- Purpose: keep a pouch cell from moving in a toy that spins at 3,000 rpm.
- The cell weighs 3 g. It stands on edge, 14 mm high, with its centre 6.3 mm from the spin axis.
- Behind the cell, on the side away from the axis, is a flat land about 8 mm wide and 12.5 mm high, measured from the cell's foot. The gap between cell and land is about 3 mm, and the land's top slopes back.
- The part goes onto the cell first; both are then pushed down together by hand.
- The cell may swell by up to 0.7 mm with age, and must not be pressed hard or cut.
- It gets warm beside a motor, but stays dry.
- One per toy, 300,000 a year.

Spin pulls the cell outward with 0.003 kg × 0.0063 m × (314 /s)² = 1.9 N. The pad has to press harder than that, yet still give way when the cell swells. A rigid wedge could not do both, so I use foam.

The pad is 10 × 6 mm and 4 mm thick. In the 3 mm gap it is squeezed by a quarter. A foam that gives 0.05 MPa at that squeeze presses with 60 mm² × 0.05 = 3 N. If the cell swells by 0.7 mm, 2.3 mm of foam remains.

Its outline stays inside the 8 × 12.5 mm land, so the whole face is backed. It is die cut from adhesive sheet, which sticks it to the cell for fitting. The corners have a 1 mm radius, so that they do not lift as the pad slides down.

The model, in build123d:

```python
"""Foam pad, lying on its adhesive face at z = 0. On the cell its 10 mm side, here along x, stands upright, with its middle 7 mm above the cell's foot."""

from build123d import *

PAD_W = 6
PAD_H = 10
PAD_T = 4
PAD_CORNER = 1

with BuildPart() as pad:
    with BuildSketch():
        RectangleRounded(PAD_H, PAD_W, PAD_CORNER)
    extrude(amount=PAD_T)

result = pad.part
```
